Please design the upper journal of a rotating meat spit. It stands on the flat top of a 12 mm square stainless steel bar; take that face as zero.

A bronze bush, 10.05 mm in bore, surrounds the journal from 10 to 30 mm, and the hole above it closes at 33 mm. To free the spit, staff raise the bush by 40 mm. They then lift the spit by 15 mm to clear its drive, and lean it out. When they put it back, the bush comes down over the journal, often without a clear view.

The spit turns at 5 rpm. A stalled feed drive could push sideways with 150 N near the top. The place is hot, and fat runs over it. We need 150 a year.

The journal must turn in the bush, find its way in, and leave room to lift out. I turn it in one piece from stainless 304, which welds to the bar and stands heat and washing.

The foot is 12 mm in diameter, as wide as the bar, and 6 mm high for the weld. It tapers to 9.9 mm by 8 mm, just below the bush. That journal runs up to 24 mm, so 14 mm of it bears in the bush with 0.15 mm of clearance. At 150 N the pressure is 150 / (9.9 x 14) = 1.1 MPa.

From 24 to 30 mm it narrows to 3 mm, which guides the bush on. With the bush raised, its lower edge is at 50 mm. The tip of the lifted spit reaches 45 mm, so 5 mm remains to lean it out.

CAD program (OpenSCAD, mm):

```openscad
// Spit tip.

$fn = 96;

// Corners (diameter, level)
SPIT_TIP = [[0, 0], [12, 0], [12, 6], [9.9, 8], [9.9, 24], [3, 30], [0, 30]];

// A solid of revolution through the corners (diameter, level).
module turned(profile) {
    rotate_extrude()
        polygon([for (p = profile) [p[0] / 2, p[1]]]);
}

turned(SPIT_TIP);
```
